This is the middle housing of a servo motor. It holds the stator, carries its heat away and joins two end shields. Datum: front end face and motor axis.

- The shields sit 207 mm apart. Each enters 8 mm with a 129.96 mm register, sealed by a 2 mm O-ring in a 126.8 mm groove.
- Steel stator core, 130.22 mm across and 120 mm long, fitted from the rear; its front end must stop 57 mm from the datum. It must hold 38 Nm with everything at 110 °C.
- Coil ends in front of the core, with their insulation, are 125 mm across.
- Front shield: eight M5 screws at (±63.5, ±38) and (±38, ±63.5), reaching 12 mm in. Rear shield: four at (±63.5, ±38), reaching 15 mm in.
- Keep 10 mm radius free round four bolt axes on a 165 mm circle at 45°.
- Stay within a 160 mm square. IP65. 4,000 a year.

The section is the same from end to end, so I extrude it in 6063-T6; 4,000 lengths a year pay for the die. Four flat panels, 142 mm across, surround a 141 mm waist. The waist leaves 12 mm from each bolt axis to the wall.

The screw channels lie outside the bore, where they need no seal. Each opens outward through a 2.4 mm neck, so the die needs no thin core for a 4.2 mm hole. They are tapped 17 mm deep only where screws go.

The bore is extruded at 128 mm and turned to 130 mm, 150 mm deep from the rear and 10 mm from the front. What remains is the shoulder that stops the core. The core is 0.22 mm tight; at 110 °C the aluminium outgrows it by 0.13 mm, and 0.09 mm of grip is left. The thinnest wall round the core is 5.5 mm, at the waist. The outside is powder coated with the bores masked.

The model, in CadQuery:

```python
"""Body."""

import cadquery as cq

FRAME = 142
HALF, BREAK = FRAME / 2, 0.5
BODY_L, PANEL_W, WAIST_D = 207, 88, 141
PORT_OUT, PORT_ACROSS = 63.5, 38
GROOVE_W, GROOVE_DEPTH = 5, 4
PORT_NECK, PORT_THREAD = 2.4, 17
BORE_D, EXTRUDED_BORE_D, SEAT_DEPTH, FRONT_SEAT_DEPTH = 130, 128, 150, 10
SIDE_PORTS = [(x * PORT_OUT, y * PORT_ACROSS) for x in (1, -1) for y in (1, -1)]
PORT_PLACES = SIDE_PORTS + [(y, x) for x, y in SIDE_PORTS]
LEAD_IN = 1.5
PITCH = {3: 0.5, 4: 0.7, 5: 0.8, 8: 1.25}
CORE_D = {d: round(d - p + 0.01, 1) for d, p in PITCH.items()}


def section(*points):
    """A half section through (radius, z) points, revolved about z."""
    return cq.Workplane("XZ").polyline(points).close().revolve(360, (0, 0, 0), (0, 1, 0))


def reach(e):
    """How far out an upright edge lies, along the farther of x and y."""
    return max(abs(e.Center().x), abs(e.Center().y))


def across(e):
    """How far out an upright edge lies, along the nearer of x and y."""
    return min(abs(e.Center().x), abs(e.Center().y))


def body_outline(inner_r):
    """Four flat panels round a circular waist, which leaves room for the mounting bolts."""
    return (
        cq.Workplane("XY")
        .circle(WAIST_D / 2)
        .extrude(BODY_L)
        .union(cq.Workplane("XY").rect(FRAME, PANEL_W).extrude(BODY_L))
        .union(cq.Workplane("XY").rect(PANEL_W, FRAME).extrude(BODY_L))
        .edges("|Z").filter(lambda e: reach(e) < HALF - 1).fillet(inner_r)
        .edges("|Z").filter(lambda e: reach(e) > HALF - 0.1).fillet(1)
    )


def port_slot(y):
    """A port's core hole, with its neck and groove open to the panel at +x."""
    return (
        cq.Workplane("XY")
        .center(PORT_OUT, y)
        .circle(CORE_D[5] / 2)
        .extrude(BODY_L)
        .union(cq.Workplane("XY").center(HALF, y).rect(2 * (HALF - PORT_OUT), PORT_NECK).extrude(BODY_L))
        .union(cq.Workplane("XY").center(HALF, y).rect(2 * GROOVE_DEPTH, GROOVE_W).extrude(BODY_L))
    )


def body_section():
    """The extruded section."""
    body = body_outline(1.5)
    for a in (0, 180, 90, 270):
        for s in (1, -1):
            body = body.cut(port_slot(s * PORT_ACROSS).rotate((0, 0, 0), (0, 0, 1), a))
    return (
        body.edges("|Z")
        .filter(lambda e: reach(e) > PORT_OUT and across(e) < PORT_ACROSS + 3)
        .fillet(BREAK)
        .cut(cq.Workplane("XY").circle(EXTRUDED_BORE_D / 2).extrude(BODY_L))
    )


r = BORE_D / 2
result = body_section()
for end, inward, depth, ports in ((0, 1, FRONT_SEAT_DEPTH, PORT_PLACES), (BODY_L, -1, SEAT_DEPTH, SIDE_PORTS)):
    seat = section(
        (0, end),
        (r + BREAK, end),
        (r, end + inward * LEAD_IN),
        (r, end + inward * depth),
        (0, end + inward * depth),
    )
    threads = cq.Workplane("XY", origin=(0, 0, end)).pushPoints(ports).circle(5 / 2).extrude(inward * PORT_THREAD)
    result = result.cut(seat).cut(threads)
```
